- Rotating scale and hand grip of a micrometer; one turn is 0.5 mm and must read to 0.01 mm.
- Datum: its reading edge, which stands at the first scale line at zero; distances run rearward.
- Runs over a fixed scale sleeve of 14 mm diameter without touching, its edge within 0.5 mm of the scale.
- Ring nuts of 13.5 mm on the fixed tube reach to 38.5 at zero. The thimble may overrun 2.5 mm forward.
- Fixed to the spindle's cone: 9.2 mm diameter at 41, tapering 1:5 to 8.1 mm at 46.5. It must come loose for setting zero.
- A clamping disc, 14 mm across and 1 mm thick, pushes it forward; the disc's rear face is at 48.5.
- Turned by oily fingers, up to 0.6 N·m if forced.
- 3,000 a year.

A half-millimetre turn read to 0.01 mm needs 50 lines. On the 14.8 mm edge they lie 0.93 mm apart. A bevel 7 mm long, about 10.5° steep, brings them down to 0.4 mm above the scale, which keeps parallax small. Every fifth line is longer. As drawn, though, the thimble has no figures: nothing tells zero from the nine other long lines, so it can't yet be read to 0.01 mm. Before it is made, 0, 5, 10 and so on up to 45 must be engraved in line with the long lines, 2 mm high and 0.1 mm deep, on the plain band just behind the bevel, rising clockwise as seen from the rear.

The bore is 14.3 mm and ends at 41.5 mm, so the ring nuts stay clear even at full overrun. Behind it, a conical seat from 9.1 to 7.9 mm fits the spindle. It runs 1 mm past the cone's end, so the disc draws the thimble tight before anything bottoms. The disc sits in a 14.5 mm recess, flush with the rear.

The body is turned from free-cutting steel, 17.4 mm across. A rolled diamond knurl, 18 mm across and 21.5 mm long, gives oily fingers a hold. Satin chrome resists rust and glare.

The part in build123d (millimetres):

```python
"""Thimble."""

from math import pi, radians, tan
from build123d import *
from build123d.topology import SkipClean

LEAD_IN = 0.4
BOSS_AT = 32
BOSS_L = 17
BOSS_END = BOSS_AT + BOSS_L
TICK_DEPTH = 0.1
THIMBLE_AT = BOSS_END + 3
THIMBLE_D, THIMBLE_L, THIMBLE_BORE, READING_D, BEVEL_L = 17.4, 48.5, 14.3, 14.8, 7
DIVISIONS, LONG_EVERY, THIMBLE_TICK, THIMBLE_LONG_TICK = 50, 5, 3.4, 5.5
KNURL_D, KNURL_L, KNURL_STARTS, KNURL_LEAD, KNURL_DEPTH, KNURL_CHAMFER = 18, 21.5, 48, 96, 0.25, 0.6
KNURL_ROOT, KNURL_ANGLE = 0.2, 120  # the rolled groove's floor and flanks, along the axis
KNURL_Z = THIMBLE_L - KNURL_L
CAP_T = 1
CAP_RECESS = 14.5
THIMBLE_FLOOR = 41.5
CONE_AT = 93
CONE_D = 9.2
CONE_TAPER = 1 / 5


def turned(*outline):
    """A solid about Z from its half section: (diameter, z) corners."""
    with BuildPart(mode=Mode.PRIVATE) as body:
        with BuildSketch(Plane.XZ):
            Polygon(*[(d / 2, z) for d, z in outline], align=None)
        revolve(axis=Axis.Z)
    return body.part


def cone_d(at):
    """The spindle cone's diameter, that far behind the measuring face."""
    return CONE_D - CONE_TAPER * (at - CONE_AT)


def thimble_tick(k):
    """The two ends of tick k on the bevel, at the bottom of its groove: (radius, z)."""
    length = THIMBLE_TICK if k % LONG_EVERY else THIMBLE_LONG_TICK
    return [((READING_D + (THIMBLE_D - READING_D) * z / BEVEL_L) / 2 - TICK_DEPTH, z) for z in (-LEAD_IN, length)]


def thimble_outline(knurl_d=KNURL_D):
    """From the reading edge to the rear face."""
    return [(READING_D, 0), (THIMBLE_D, BEVEL_L), (THIMBLE_D, KNURL_Z), (knurl_d, KNURL_Z + (knurl_d - THIMBLE_D) / 2),
            (knurl_d, THIMBLE_L - KNURL_CHAMFER + (KNURL_D - knurl_d) / 2), (KNURL_D - 2 * KNURL_CHAMFER, THIMBLE_L)]


def knurl_diamonds():
    """What stands between the knurl's right- and left-hand grooves, in staggered rows."""
    root, long = KNURL_D / 2 - KNURL_DEPTH, KNURL_LEAD / KNURL_STARTS
    wide, blank = 2 * pi * root / KNURL_STARTS, turned((0, 0), *thimble_outline(), (0, THIMBLE_L))
    with BuildPart(mode=Mode.PRIVATE) as diamond:
        for rise in (-0.03, KNURL_DEPTH):
            half = (1 - KNURL_ROOT / long) / 2 - rise * tan(radians(KNURL_ANGLE / 2)) / long
            with BuildSketch(Plane.YZ.offset(root + rise)):
                Polygon((half * wide, 0), (0, half * long), (-half * wide, 0), (0, -half * long), align=None)
        loft(ruled=True)
    rows = [Pos(0, 0, KNURL_Z + row * long / 2) * Rot(0, 0, 180 * row / KNURL_STARTS) * diamond.part for row in range(int(2 * KNURL_L / long) + 1)]
    rows = [row if 1 < n < len(rows) - 2 else row & blank for n, row in enumerate(rows)]
    return [Rot(0, 0, 360 * k / KNURL_STARTS) * row for row in rows for k in range(KNURL_STARTS)]


cap, flank = THIMBLE_L - CAP_T, 2 * TICK_DEPTH
inside = [(CAP_RECESS, THIMBLE_L), (CAP_RECESS, cap), (cone_d(THIMBLE_AT + cap), cap), (cone_d(THIMBLE_AT + THIMBLE_FLOOR), THIMBLE_FLOOR), (THIMBLE_BORE, THIMBLE_FLOOR), (THIMBLE_BORE, 0)]
vees = [[Wire.make_polygon([(r, 0, z), (r + flank, -flank, z), (r + flank, flank, z)]) for r, z in thimble_tick(k)] for k in range(DIVISIONS)]
with BuildPart() as thimble:
    add(turned(*thimble_outline(KNURL_D - 2 * KNURL_DEPTH), *inside).rotate(Axis.Z, 90 / KNURL_STARTS))
    add([Rot(0, 0, 360 * k / DIVISIONS) * Solid.make_loft(vee, ruled=True) for k, vee in enumerate(vees)], mode=Mode.SUBTRACT)
    with SkipClean():
        add(knurl_diamonds(), clean=False)

result = thimble.part
```
